Behind the moving cross beam of a plasma cutting table, a cable carrier and a loose conduit roll out and back with the torch carriage. Design what they lie on.

Datum: the beam's back face, its middle and its mid-height. In mm:

- Carrier: 104 wide, 50 high, centred 140 behind the face, underside 64 below mid-height. Its lower run reaches 1,049 to the near side.
- Carrier's fixed bracket: M6 screws from above, 94 and 186 behind the face, 112 and 134 to the near side.
- Conduit: 50.5 across, centred 224 behind the face. Two clips with M6 studs hold it, 100 to the near side and 1,030 to the far side.
- Beam: 8 mm steel wall, may be tapped, flat for 88 above and below mid-height.
- Hand-hole covers begin 1,063 to either side.

The beam accelerates at 2 m/s². Fitters reach in to lay cables. Sparks and dust. 40 a year.

Two long things roll on one floor, so this is a long channel: 3 mm S235, laser-cut, bent twice and painted.

It is 2,120 mm long. The near end lies 11 mm past the carrier's longest lower run, the far end 30 mm past the last clip's stud, and both stop 3 mm short of the hand-hole covers.

The floor is 260 mm wide. The conduit's outer side comes to 249 mm, and a 45 mm lip beyond it keeps it from rolling off.

The back flange is 85 mm high. Its eight screws sit 65 mm above the tray's underside, over the lip and the carrier's lower run, so a key reaches them straight from behind. They are 280 mm apart.

Four 8.7 mm holes take pressed-in M6 nuts, so the carrier's bracket is screwed down from above with no spanner below. Two 6.6 mm holes take the clips. Long edges are brushed to a 0.3 mm break for the fitters' hands.

CAD program (OpenSCAD, mm):

```openscad
// Y tray. x runs back from the beam's back face, y from its middle to the far side;
// z = 0 is the tray's underside, 67 below the beam's mid-height.

$fn = 96;
eps = 0.01;

CLEAR_6 = 6.6;
CLINCH_6 = 8.7;  // shank of the self-clinching nuts
EDGE_BREAK = 0.3;  // brushed onto cut edges that a hand meets
BEAM_W = 150;
BEAM_X = 1743;
Y_LINK_W = 104;
CHAIN_END_L = 70;
TRAY_T = 3;
TRAY_LIP = 45;
Y_CHAIN_X = 1958;
Y_FIXED_PIN = -170;
Y_TRAY_W = 260;
Y_TRAY_L = 2120;
Y_TRAY_BACK = 85;
CONDUIT_BESIDE = 84;
TRAY_LEAD = 1200;  // from the fixed end to the holds at the tray's far end

edge = EDGE_BREAK;
t = TRAY_T;
bend_r = t;  // inside the bends
bend_end = bend_r + t;
chain_x = Y_CHAIN_X - BEAM_X - BEAM_W / 2;  // middle of the chain, from the tray's back

function row(count, pitch, middle = 0) =
    [for (k = [0 : count - 1]) middle + (k - (count - 1) / 2) * pitch];

// The sheet's thickness along x and its length along y, with broken edges.
module section() {
    y = Y_TRAY_L / 2;
    polygon([
        [edge, -y], [t - edge, -y], [t, edge - y], [t, y - edge],
        [t - edge, y], [edge, y], [0, y - edge], [0, edge - y]
    ]);
}

// An upright side, from its bend to its free edge.
module wall(height) {
    z0 = bend_end - eps;
    hull() {
        translate([0, 0, z0])
            linear_extrude(height - edge - z0) section();
        translate([edge, -Y_TRAY_L / 2, z0])
            cube([t - 2 * edge, Y_TRAY_L, height - z0]);
    }
}

module floor_sheet() {
    translate([bend_end - eps, 0, t])
        rotate([0, 90, 0])
            linear_extrude(Y_TRAY_W - 2 * bend_end + 2 * eps) section();
}

// A quarter turn of sheet that starts at angle from.
module bend(x, from) {
    translate([x, 0, bend_end])
        rotate([90, 0, 0])
            rotate([0, 0, from])
                rotate_extrude(angle = 90)
                    translate([bend_r, 0]) section();
}

module drill(d, depth) {
    translate([0, 0, -eps])
        cylinder(d = d, h = depth + 2 * eps);
}

difference() {
    union() {
        wall(Y_TRAY_BACK);
        bend(bend_end, 180);
        floor_sheet();
        bend(Y_TRAY_W - bend_end, 270);
        translate([Y_TRAY_W - t, 0, 0]) wall(TRAY_LIP);
    }

    // screws into the beam
    for (y = row(8, 280))
        translate([0, y, 65]) rotate([0, 90, 0]) drill(CLEAR_6, t);

    // clinching nuts for the chain's fixed end
    for (x = row(2, Y_LINK_W - 12, chain_x), back = [58, 36])
        translate([x, Y_FIXED_PIN + back, 0]) drill(CLINCH_6, t);

    // conduit clips
    for (back = [TRAY_LEAD, CHAIN_END_L])
        translate([chain_x + CONDUIT_BESIDE, Y_FIXED_PIN + back, 0]) drill(CLEAR_6, t);
}
```
